When an android speaks, her jaw opens up to 15° and visitors glimpse a tongue, which lies still on the lower teeth's gum plate. From the middle of the dental arch, on the plate's top face, the teeth's inner faces are 10 mm ahead and about 12 mm to either side, and the teeth stand 7 mm high; the plate ends 8 mm behind, with free space beyond. With the jaw shut, the upper gum plate is 15 mm above the lower one. The tongue carries no load and stays dry, and five are needed a year.

It only has to look right through a narrow opening, so the shape stays simple: a flat body with a round tip of 8 mm radius that widens to 19.4 mm at the back, where its corners are rounded by 3 mm.

I print it in pink resin, which needs neither paint nor a mould for five pieces a year.

The tip ends 6 mm ahead of the datum, which leaves about 4 mm to the teeth all round, so the tongue reads as a separate thing. It is 5 mm thick, 2 mm lower than the teeth and well clear of the upper plate. The upper edge is rounded by 2.5 mm, half the thickness, because that edge catches the light.

The back runs to 22 mm behind the datum, past the end of the gum plate, so no cut end shows when the mouth opens. The flat underside is the glue face.

The model, in build123d:

```python
"""Tongue."""

import math
from functools import cache
from build123d import *

X, Y, Z = Vector(1, 0, 0), Vector(0, 1, 0), Vector(0, 0, 1)


def cos(a):
    return math.cos(math.radians(a))


def outline(*corners):
    """A face, counter-clockwise through (u, v): a corner, (u, v, -r): a corner rounded by r, (u, v, r): a lobe of radius r about that point."""
    spots = [(Vector(c[0], c[1]), c[2] if len(c) > 2 else 0) for c in corners]
    normals = []
    for (a, ra), (b, rb) in zip(spots, spots[1:] + spots[:1]):
        turn = math.atan2(b.Y - a.Y, b.X - a.X) - math.acos((max(ra, 0) - max(rb, 0)) / (b - a).length)
        normals.append(Vector(math.cos(turn), math.sin(turn)))
    arcs = []
    for k, (at, r) in enumerate(spots):
        before, after = normals[k - 1], normals[k]
        turn = math.degrees(math.atan2(before.cross(after).Z, before.dot(after)))
        turn = turn % 360 if r > 0 else turn
        middle = before.rotate(Axis.Z, turn / 2)
        if r < 0:
            r = math.copysign(r, turn)
            at = at - middle * (r / cos(turn / 2))
        arcs.append([at + n * r for n in (before, middle, after)])
    edges = []
    for arc, following in zip(arcs, arcs[1:] + arcs[:1]):
        if (arc[0] - arc[2]).length > 1e-6:
            edges.append(Edge.make_three_point_arc(*arc))
        if (arc[2] - following[0]).length > 1e-6:
            edges.append(Edge.make_line(arc[2], following[0]))
    return Face(Wire(edges))


SKETCH_PLANES = {"X": Plane.YZ, "Y": Plane.XZ, "Z": Plane.XY}


def prism(axis, start, end, sketch, mode=Mode.ADD):
    """Extrudes a sketch from start to end along an axis. Its coordinates are y, z along X; x, z along Y; x, y along Z."""
    along = {"X": X, "Y": Y, "Z": Z}[axis]
    return extrude(Pos(along * min(start, end)) * (SKETCH_PLANES[axis] * sketch), abs(end - start), dir=along, mode=mode)


@cache
def make_tongue():
    with BuildPart() as part:
        prism("Z", 0, 5, outline((0, 2, 8), (10, 22, -3), (-10, 22, -3)))
        fillet(part.edges().group_by(Axis.Z)[-1], 2.5)
    return part.part


result = make_tongue()
```
